- Function: house the swivel bearings at the rear of a pipe robot's working head, and carry a free-hanging skid on its outside.
- Datum: the rear housing's face on the swivel axis; positive rearward.
- Housing: pilot 46.9 mm across and 3 high; four M6 threads on a 56 mm circle, at 45 degrees.
- Bearings: two 6005 (47 mm outside), at 3 to 15 and 35 to 47, with a spacer between. Seal 42 × 7 at 49 to 56, on a 30 mm shaft.
- Skid ring: 72 mm bore, 32.4 long, next to the housing.
- Two camera arms, 26 high and 10 thick, inner faces 30 from the axis, starting at 34; M5 screws at 63 and 74.
- Safety rope: M5 stud in the rear face, 26 below the axis.
- A hose nut begins at 83.
- Loads: 200 N from the skid, 1,000 N pull.
- Wet, gritty; 20 yearly.

Skid journal and bearing seat must share an axis, so I turn both in one chucking from 6061-T6.

The journal is 71.8 mm, 0.2 mm under the ring's bore, and 33 mm long. An 80 mm shoulder keeps the ring on with 0.6 mm end play. Inside, one 47 mm bore takes pilot, bearings and spacer; the pilot closes the stack against the step to the 42 mm seal seat.

Four long M6 screws run through the hub's whole length, their heads sunk in the rear face. They leave only 1.2 mm of wall to the bearing seat. That is the price of a 56 mm bolt circle inside a 72 mm journal.

Two milled slots fit the arms' height, so the arms are keyed and their screws only clamp. The rear tapers to 70 mm, has a sloped flat on top, and ends at 81, clear of the hose nut.

The model, in CadQuery:

```python
"""Bearing hub. Set on the rear housing with flange sealant.

x runs rearward along the swivel axis, z up. The housing's face, from which the brief counts, lies at x = 339.
"""

import cadquery as cq

PITCH = {5: 0.8}
CLEARANCE = {6: 6.6}
COUNTERBORE = {6: 11}
LEAD_IN = 0.5
REAR_FACE = 339
HUB_BOLT_CIRCLE = 56
SEAL_D = 30
BEARING_6005, BEARING_XS = (25, 32, 47, 12), (342, 374)  # bore, inner ring, outside, width
HUB_SEAL = (30, 42, 7)
HUB_SEAL_X = 388
JOURNAL_D, JOURNAL_PLAY, JOURNAL_L, HUB_D, HUB_END_D, HUB_CONE_X, HUB_END, HUB_RAMP_X, HUB_RAMP_ANGLE = 72, 0.2, 33, 80, 70, 385, 420, 374, 15
ARM_XS = (373, 506)
ARM_Y = 30
ARM_T = 10
ARM_H = 26
SAFETY_ROPE_ZS = (-26, -40)
BOTH = (-1, 1)


def tap(part, places, d, depth):
    """A thread, and its core hole three pitches deeper."""
    thread = places.circle(d / 2).extrude(-depth)
    core = places.circle((d - PITCH[d]) / 2).extrude(-(depth + 3 * PITCH[d]))
    return part.cut(thread).cut(core)


journal_r = (JOURNAL_D - JOURNAL_PLAY) / 2
journal_end = REAR_FACE + JOURNAL_L
bearing_r, bearing_end = BEARING_6005[2] / 2, BEARING_XS[1] + BEARING_6005[3]
seal_r, seal_end = HUB_SEAL[1] / 2, HUB_SEAL_X + HUB_SEAL[2]
bore_r = (SEAL_D + 2) / 2

outside = [
    (REAR_FACE, journal_r - LEAD_IN),
    (REAR_FACE + LEAD_IN, journal_r),
    (journal_end, journal_r),
    (journal_end, HUB_D / 2 - LEAD_IN),
    (journal_end + LEAD_IN, HUB_D / 2),
    (HUB_CONE_X, HUB_D / 2),
    (HUB_END, HUB_END_D / 2),
]
inside = [
    (REAR_FACE, bearing_r + LEAD_IN),
    (REAR_FACE + LEAD_IN, bearing_r),
    (bearing_end, bearing_r),
    (bearing_end, seal_r + LEAD_IN),
    (bearing_end + LEAD_IN, seal_r),
    (seal_end, seal_r),
    (seal_end, bore_r),
    (HUB_END - LEAD_IN, bore_r),
    (HUB_END, bore_r + LEAD_IN),
]
hub = cq.Workplane("XY").polyline(outside + inside[::-1]).close().revolve(360, (0, 0, 0), (1, 0, 0))

# slots that key the fork's arms
slot_l = HUB_END + 10 - ARM_XS[0]
slot = cq.Workplane("XY").box(slot_l, ARM_T, ARM_H + 0.1).edges("|Y").fillet(6)
for side in BOTH:
    hub = hub.cut(slot.translate((ARM_XS[0] + slot_l / 2, side * (ARM_Y + ARM_T / 2), 0)))

# sloped flat on top, toward the camera
above_ramp = (
    cq.Workplane("XY", origin=(HUB_RAMP_X, 0, HUB_D / 2))
    .transformed(rotate=(0, HUB_RAMP_ANGLE, 0))
    .rect(200, 200)
    .extrude(50)
)
hub = hub.cut(above_ramp)

# hub screws
hub = (
    hub.copyWorkplane(cq.Workplane("YZ", origin=(HUB_END, 0, 0)))
    .polarArray(HUB_BOLT_CIRCLE / 2, 45, 360, 4)
    .cboreHole(CLEARANCE[6], COUNTERBORE[6], 9)
)

# arm screws
for side in BOTH:
    seat = cq.Plane(origin=(0, side * ARM_Y, 0), xDir=(1, 0, 0), normal=(0, side, 0))
    hub = tap(hub, cq.Workplane(seat).pushPoints([(402, 0), (413, 0)]), 5, 12 - 4.5 + 2 * PITCH[5])

# safety rope terminal
hub = tap(hub, cq.Workplane("YZ", origin=(HUB_END, 0, SAFETY_ROPE_ZS[0])), 5, 10)

result = hub
```
